Pallet rack rails need their upright webs held at the right distance apart, and this part ties a web to a rack upright; other parts carry the weight and the forces along the lane. Measured from the lane's centre line, the web's back is at 499 mm and the upright spans 675 to 765. The upright's front face has two M8 threads at 720, one above the other, 35 apart. An M6 screw comes through the web midway between them in height, 35 behind the upright's front face; it takes a flange nut, 14.2 across, on this part. Pallets and guide rollers push the web outward with up to 2 kN. The web is flat for at least 35 above and below the screw. The store is damp, and 2400 are needed yearly.

The two faces to be joined are square to each other, so the arm is a plain angle: 5 mm S235, laser-cut, folded once and powder coated. At 2400 a year that is quicker than welding two plates.

The long leg is 246 mm and lies on the upright's front, reaching 25 past the M8 screws. The short leg, 62 mm, lies flat on the web's back, with its hole 40 mm from the heel, where the rail's screw arrives.

An outward push presses the web on the heel, so the long leg takes it nearly endwise: 2 kN on 70 x 5 mm is 6 MPa. The heel is rounded to 10 mm outside, so the push enters 7.5 mm off the leg's middle and can add 15 N m of bending, or 51 MPa. That makes 57 MPa, a quarter of the steel's yield strength of 235. Over the free 176 mm the leg would buckle only near 49 kN.

All three holes are 9 mm. For the M6 screw that gives 1.5 mm each way, which absorbs errors in the rail's height and place along the lane. The arm is symmetrical about its mid height, so turning it over fits it to the other side.

CAD program (CadQuery, mm):

```python
"""Rail arm. Holds a rail's web upright and to gauge; the beams take the forces along the lane. Its heel stands on the z axis."""

import cadquery as cq

RAIL_T = 4
WEB_X = 495
UPRIGHT = (90, 70, 1140)
BOLT_X = 720
ARM_H, ARM_T, ARM_FLANGE, ARM_X = 70, 5, 62, 745
CLEAR = {3: 3.4, 4: 4.5, 5: 5.5, 6: 6.6, 8: 9, 10: 11, 12: 13.5}


def angle_section(a, b, t):
    """An angle of sheet with its heel at the origin, and legs a along u and b along v."""
    return [(0, 0), (a, 0), (a, t), (t, t), (t, b), (0, b)]


arm = (
    cq.Workplane("XY")
    .polyline(angle_section(ARM_X - WEB_X - RAIL_T, ARM_FLANGE, ARM_T))
    .close()
    .extrude(ARM_H / 2, both=True)
    .edges("|Z")
    .edges(cq.selectors.NearestToPointSelector((ARM_T, ARM_T, 0)))
    .fillet(ARM_T)
    .edges("|Z")
    .edges(cq.selectors.NearestToPointSelector((0, 0, 0)))
    .fillet(2 * ARM_T)
)
arm = arm.cut(
    cq.Workplane("YZ")
    .center(ARM_T + UPRIGHT[1] / 2, 0)
    .circle(CLEAR[8] / 2)
    .extrude(ARM_T)
)
arm = arm.cut(
    cq.Workplane("XZ")
    .center(BOLT_X - WEB_X - RAIL_T, 0)
    .rarray(1, ARM_H / 2, 1, 2)
    .circle(CLEAR[8] / 2)
    .extrude(-ARM_T)
)

result = arm
```
